- Gives a servo motor's front bearing a lasting seat in a die-cast aluminium flange.
- Bearing: 100 mm outside, 25 mm wide. It takes 2,740 N radial and 590 N axial, and its outer ring is clamped from behind against the flange's shoulder.
- Flange: a round boss 117 mm across, 24.8 mm deep from its rear face to the shoulder. Its bore can be machined to suit.
- The bearing must end 0.2 mm proud of the boss, so that the clamp meets the bearing first.
- The seat runs at up to about 120 °C and must not loosen.
- 5,000 a year.

Aluminium grows away from a steel bearing as it warms, so the bearing gets a steel ring that holds most of this back. The ring itself must then stay tight in the casting. Over 100 K, a 106 mm aluminium bore outgrows steel by about 0.10 mm. An outside of 106.12 mm would leave only 0.02 mm at 120 °C, and an H7 bore may be 0.035 mm over size: some rings would come loose by about 0.015 mm. The outside is therefore 106.20 mm, +0/-0.02, for a 106 H7 bore. The fit is then at least 0.145 mm cold and about 0.04 mm hot. At its tightest, 0.20 mm, it pulls the boss to about 85 MPa, roughly half of the casting's yield strength.

That makes the wall 3.1 mm and leaves 5.5 mm of aluminium round it in the 117 mm boss. The length is 24.8 mm, flush with the boss, so the 25 mm bearing stands 0.2 mm proud.

A thin ring takes the shape of the hole it is pressed into. It is therefore turned from S355 tube with stock in its bore, and bored to 100.02 mm once it is in the flange. The seat still loosens a little when hot. The ring takes just over a third of the squeeze, and as the flange warms and lets go of 0.10 mm, the bore opens by about 0.04 mm more than the bearing grows. The bearing's play goes from 0.02 to about 0.06 mm, and the clamp must keep its outer ring from creeping. A 1 mm relief at the foot of the bore lets the boring tool run out above the shoulder. The outer edge has a lead-in for pressing, the bore one for the bearing.

The part in CadQuery (millimetres):

```python
"""Front liner. The relief at its foot lets the boring tool run out above the flange's shoulder."""

import cadquery as cq

LEAD_IN = 0.5
FRONT_BEARING = (45, 100, 25)
FRONT_BEARING_AT = 10
FRONT_LINER_D = 106
RETAINER_AT = FRONT_BEARING_AT + FRONT_BEARING[2]
FRONT_HUB_AT = RETAINER_AT - 0.2  # the front bearing stands proud, so that the retainer clamps it
FRONT_FIT = 0.2  # outside +0/-0.02, in an H7 bore: the liner stays tight in the hot casting
SEAT_PLAY = 0.02

FRONT_LINER_L = FRONT_HUB_AT - FRONT_BEARING_AT

bore, out, end = (FRONT_BEARING[1] + SEAT_PLAY) / 2, (FRONT_LINER_D + FRONT_FIT) / 2, FRONT_LINER_L

result = (
    cq.Workplane("XZ")
    .polyline([(bore + 1, 0), (out - LEAD_IN, 0), (out, LEAD_IN), (out, end), (bore + LEAD_IN, end), (bore, end - LEAD_IN), (bore, 1)])
    .close()
    .revolve(360, (0, 0), (0, 1))
)
```
